Frame of a mover that grips a guide rail, 39 mm wide and 22.2 mm high, from outside. u is outward from the rail's inner face; heights are from its middle and apply above and below.

- Rollers: 24 mm across, 8 mm wide, 6 mm bore, leaning 45 degrees. They touch at height 7.8: one at u 4.8, mid-length, 160 N, adjustable; two at u 33.2, 23 mm either side, 80 N each.
- Magnet plates, 24 x 56 mm: u -31 to -7, backs at height 20.1; M3 threads at (-19, 0), (-26.5, ±20).
- Sensor flag, above only: upper face at 17.8, fixed at u -35.5, ±10.
- Workpiece holder: M5 screws 25 mm apart, 3 mm dowels 40 mm apart, at u 21.
- A 3 mm brush meets the rail's lower outer edge.
- Load: 0.8 kg; 207 N outward in curves.
- The table is 69.5 mm below mid-height.
- 1,000 a year.

The rollers push each jaw open with (160 + 2 x 80) x 0.707 = 226 N. One milled C-shaped piece of 6061-T6 takes this without joints. Its back wall is 9 mm thick and 70 mm long. With the force 26.5 mm from the wall's middle, bending from the preload is about 226 x 26.5 / 945 = 6 MPa before holes.

The back's edges have 14 mm bevels at 45 degrees, square to the outer rollers' axles. Their reamed 6 mm holes are drilled straight in from there, and countersunk screws end flush. A 16 mm boss inside each jaw carries the middle roller. Its 5 mm reamed hole and 12.5 mm nut seat take an eccentric axle, reached from outside for adjustment.

Flat seats at 20.1 fix the magnet plates' height, with screws sunk in wells from outside. The jaws narrow toward the flag. Tapped and dowelled faces lie on the top, bottom and back, 74 mm apart in height, so the lower jaw stays 32.5 mm above the table. The body stays bare, so that it conducts to the brush.

The model, in CadQuery:

```python
"""Mover body."""

import math
import cadquery as cq

COIL_Z = 22.1 / 2
SENSOR_Z = 15.3
MAGNET_T = 4
AIR_GAP = 1.05
BACKING_U = (-31, -7)
BACKING_T = 4
BACKING_Z = COIL_Z + AIR_GAP + MAGNET_T
BACKING_SCREWS = [(-19, 0), (-26.5, -20), (-26.5, 20)]
BOARD_T = 1.6
RAIL_W, RAIL_Z, WEB_Z = 39, 22.2 / 2, 3.6
WEB_U = (9, 29)
RAIL_MID = sum(WEB_U) / 2
RIM_CHAMFER = 1  # the lower one is left bare, for the brushes
MOVER_L, MOVER_Z, BACK_U, BACK_CHAMFER, END_CHAMFER = 70, 37, 50, 14, 3
CROWN_U, BROW, NOSE = 10, (-32, 27.5), (-47, 22)
CHEEK, NOSE_ROOT, NOSE_W = (-32, 27), (-39, 19), 35
THROAT_U, THROAT_Z, CEILING_Z, INSIDE_R, BOSS_W, BOSS_Z = 41, 13.5, 30, 4.2, 16, 15.5
CEILING, SEAT_U = [(0, CEILING_Z), (-16, 27)], -19
SEAT_Z = BACKING_Z + BACKING_T
TOOL_U, TOOL_SCREW_Y, TOOL_DOWEL_Y = 21, 12.5, 20
MAGNET_SCREW_Z = BACKING_Z + 6.5
BRUSH_Y, BRUSH_LEAN, BRUSH_D, TUFT_L, FERRULE_L = -22, 12, 3, 3.5, 6
FLAG_GAP = 0.9
FLAG_Z = SENSOR_Z + FLAG_GAP
FLAG_SCREWS = [(-35.5, -10), (-35.5, 10)]
TYRE_D = 24
PRELOAD = 0.1
BEARING_BORE = 6
BEARING_W = 6
WHEELBASE, TREAD_Z = 46, 7.8
SPACER_T = 2.5
AXLE_IN = 11
AXLE_SINK_D = 9.2
STUD_D = 5
NUT_SEAT_D = 12.5
ROLLER_SEAT = BEARING_W / 2 + SPACER_T
PITCH = {2.5: 0.45, 3: 0.5, 4: 0.7, 5: 0.8, 12: 1.75}
UP, DOWN = (0, 0, 1), (0, 0, -1)
SIDES = (1, -1)
FLIP = {1: cq.Location(), -1: cq.Location((0, 0, 0), (1, 0, 0), 180)}


def mirrored(points):
    return [(a, -b) for a, b in reversed(points)]


def arc_middle(start, end):
    """The middle of the arc that leaves start in the direction (-1, 0) and stops at end."""
    da, db = end[0] - start[0], end[1] - start[1]
    chord = math.hypot(da, db)
    return start[0] - chord / 2, start[1] + chord / 2 * db / (chord - da)


def point(place, *local):
    return (place * cq.Location(local)).toTuple()[0]


def way(place, direction):
    """A direction of a frame, as seen from outside it."""
    return tuple(round(b - a, 6) + 0.0 for a, b in zip(point(place, 0, 0, 0), point(place, *direction)))


class Bore:
    """A hole: "drill", "flat" (a counterbore), "sink", "ream" or "tap". depth is what is usable; the drill goes on by spare."""

    def __init__(self, at, along, d, depth, kind="drill"):
        self.at, self.along, self.d, self.depth, self.kind = at, along, d, depth, kind

    @property
    def core(self):
        return round(self.d - PITCH[self.d], 2) if self.kind == "tap" else self.d - 0.2 * (self.kind == "ream")

    @property
    def spare(self):
        return round(1.7 * PITCH[self.d], 1) if self.kind == "tap" else 0.6 * (self.kind == "ream")

    @property
    def tip(self):
        return {"flat": 0, "sink": 0.5}.get(self.kind, 0.3) * self.core

    def placed(self, place):
        return Bore(point(place, *self.at), way(place, self.along), self.d, self.depth, self.kind)


def drill(body, bores):
    for b in bores:
        end = b.depth + b.spare
        full = b.depth if b.kind == "tap" else end
        outline = [(0, 0), (b.d / 2, 0), (b.d / 2, full), (b.core / 2, full), (b.core / 2, end), (0, end + b.tip)]
        tool = cq.Workplane("XZ").polyline(list(dict.fromkeys(outline))).close().revolve(360, (0, 0, 0), (0, 1, 0))
        body = body.cut(tool.val().moved(cq.Plane(b.at, None, b.along).location))
    return body


def both_sides(bores):
    """Holes from above, and the same from below."""
    return [*bores, *(Bore((*b.at[:2], -b.at[2]), (*b.along[:2], -b.along[2]), b.d, b.depth, b.kind) for b in bores)]


def roller_place(y, lean):
    """A roller of the upper jaw; lean 1 bears on the groove's outer flank, -1 on its inner one. z points into the body."""
    rise = (TYRE_D / 2 - PRELOAD) * math.sqrt(0.5)
    tread = WEB_U[lean > 0] + lean * (TREAD_Z - WEB_Z)
    return cq.Location((tread - lean * rise, y, TREAD_Z + rise), (0, 1, 0), 45 * lean)


INNER_AXLES = [FLIP[k] * roller_place(0, -1) for k in SIDES]
OUTER_AXLES = [FLIP[k] * roller_place(y, 1) for y in (-WHEELBASE / 2, WHEELBASE / 2) for k in SIDES]
BRUSH = cq.Location((RAIL_W - RIM_CHAMFER / 2, BRUSH_Y, RIM_CHAMFER / 2 - RAIL_Z), (0, 1, 0), 90 - BRUSH_LEAN)
BRUSH_SEAT = BRUSH * cq.Location((0, 0, TUFT_L + FERRULE_L / 2))


def on_seat(lean, z):
    """The point at a height on a roller's 45 degree seat."""
    u0, _, z0 = point(roller_place(0, lean), 0, 0, ROLLER_SEAT)
    return u0 - lean * (z - z0), z


def mover_outside():
    """The body, with its outline from its end."""
    back = [(BACK_U, MOVER_Z - BACK_CHAMFER), (BACK_U - BACK_CHAMFER, MOVER_Z), (CROWN_U, MOVER_Z)]
    chin = mirrored([BROW])[0]
    crown = arc_middle(back[-1], BROW)
    return (
        cq.Workplane("XZ", origin=(0, MOVER_L / 2, 0))
        .polyline(mirrored(back) + back)
        .threePointArc(crown, BROW)
        .polyline([NOSE, (NOSE[0], 0), (BROW[0], 0), chin], includeCurrent=True)
        .threePointArc((crown[0], -crown[1]), mirrored(back)[0])
        .close()
        .extrude(MOVER_L)
    )


def mover_mouth(boss, y, width):
    """The room between the jaws, from y down by width; in the middle a boss in each jaw carries the inner roller."""
    roof = [(THROAT_U, THROAT_Z), on_seat(1, THROAT_Z)]
    if boss:
        ridge_z = THROAT_Z + on_seat(1, THROAT_Z)[0] - RAIL_MID
        toe = on_seat(-1, BOSS_Z)
        roof += [(RAIL_MID, ridge_z), toe, (toe[0] - SEAT_Z + BOSS_Z, SEAT_Z)]
        hollows = [roof[0], roof[2], roof[4]]
    else:
        roof += [on_seat(1, CEILING_Z), *CEILING, (SEAT_U, SEAT_Z)]
        hollows = [roof[0], roof[2], *CEILING]
    far, under = NOSE[0] - 10, FLAG_Z + BOARD_T
    lips = [(BACKING_U[0] - 0.2, SEAT_Z), (BACKING_U[0] - 0.2, under), (far, under), (far, -SEAT_Z)]
    return (
        cq.Workplane("XZ", origin=(0, y, 0))
        .polyline(roof + lips + mirrored(roof))
        .close()
        .extrude(width)
        .edges("|Y")
        .filter(lambda e: any(math.hypot(e.Center().x - u, abs(e.Center().z) - z) < 0.01 for u, z in hollows))
        .fillet(INSIDE_R)
    )


def mover_plan():
    """The body from above: the jaws narrow toward the flag."""
    half = MOVER_L / 2
    nose = [CHEEK, NOSE_ROOT, (NOSE[0] - 1, NOSE_W / 2)]
    side = arc_middle((CROWN_U, half), CHEEK)
    roots = [cq.selectors.NearestToPointSelector((NOSE_ROOT[0], k * NOSE_ROOT[1], 0)) for k in SIDES]
    return (
        cq.Workplane("XY", origin=(0, 0, -MOVER_Z - 1))
        .polyline([(CROWN_U, -half), (BACK_U + 1, -half), (BACK_U + 1, half), (CROWN_U, half)])
        .threePointArc(side, CHEEK)
        .polyline(nose[1:] + mirrored(nose), includeCurrent=True)
        .threePointArc((side[0], -side[1]), (CROWN_U, -half))
        .close()
        .extrude(2 * (MOVER_Z + 1))
        .edges(roots[0] + roots[1])
        .fillet(7)
    )


def back_faces():
    """Frames in the middle of the back and of its two bevels, z outward."""
    bevel = cq.Location((BACK_U - BACK_CHAMFER / 2, 0, MOVER_Z - BACK_CHAMFER / 2), (0, 1, 0), 45)
    return [cq.Location((BACK_U, 0, 0), (0, 1, 0), 90), bevel, FLIP[-1] * bevel]


AXLE_OUT = -cq.Plane(back_faces()[1]).toLocalCoords(cq.Vector(*point(OUTER_AXLES[0], 0, 0, 0))).z  # from an outer roller's middle to the bevel
NUT_SEAT = ROLLER_SEAT + AXLE_IN


def axle_bores():
    """Each axle is located by a hole that is reamed from outside."""
    bores = [Bore((0, 0, NUT_SEAT + 16), DOWN, NUT_SEAT_D, 16, "flat").placed(axle) for axle in INNER_AXLES]
    bores += [Bore((0, 0, NUT_SEAT), DOWN, STUD_D, AXLE_IN + 1, "ream").placed(axle) for axle in INNER_AXLES]
    outer = [Bore((0, 0, AXLE_OUT), DOWN, BEARING_BORE, AXLE_OUT - ROLLER_SEAT + 1, "ream"), Bore((0, 0, AXLE_OUT), DOWN, AXLE_SINK_D, 0, "sink")]
    return bores + [b.placed(axle) for axle in OUTER_AXLES for b in outer]


def mover_bores():
    jaw = [Bore((TOOL_U, k * TOOL_SCREW_Y, MOVER_Z), DOWN, 5, 11, "tap") for k in SIDES]
    jaw += [Bore((TOOL_U, k * TOOL_DOWEL_Y, MOVER_Z), DOWN, 3, 4.5, "ream") for k in SIDES]
    for p in BACKING_SCREWS:
        jaw += [Bore((*p, MOVER_Z), DOWN, 6, MOVER_Z - MAGNET_SCREW_Z, "flat"), Bore((*p, MAGNET_SCREW_Z), DOWN, 3.4, MAGNET_SCREW_Z - SEAT_Z + 0.5)]
    wall = BACK_U - THROAT_U
    back = [Bore((BACK_U, k * TOOL_SCREW_Y, 0), (-1, 0, 0), 5, wall + 2, "tap") for k in SIDES]
    back += [Bore((BACK_U, k * TOOL_DOWEL_Y, 0), (-1, 0, 0), 3, 6, "ream") for k in SIDES]
    back += [Bore((0, 0, wall + TUFT_L), DOWN, BRUSH_D + 0.1, wall + 2).placed(BRUSH),
             Bore((0, -MOVER_L / 2 - BRUSH_Y, 0), (0, 1, 0), 3, MOVER_L / 2 + BRUSH_Y + BRUSH_D / 2, "tap").placed(BRUSH_SEAT)]
    return both_sides(jaw) + back + axle_bores() + [Bore((*p, FLAG_Z + BOARD_T), UP, 2.5, 5.1, "tap") for p in FLAG_SCREWS]


half = MOVER_L / 2
body = mover_outside().intersect(mover_plan())
body = body.cut(mover_mouth(True, BOSS_W / 2, BOSS_W))
for y in (BOSS_W / 2 + half, -BOSS_W / 2):
    body = body.cut(mover_mouth(False, y, half))
for k in SIDES:
    corner = (
        cq.Workplane("YZ", origin=(-MOVER_Z, 0, 0))
        .polyline([(k * (half - END_CHAMFER - 1), 1), (k * (half + 1), 1), (k * (half + 1), -END_CHAMFER - 1)])
        .close()
        .extrude(2 * MOVER_Z)
    )
    for face in back_faces():
        body = body.cut(corner.val().moved(face))

result = drill(body, mover_bores())
```
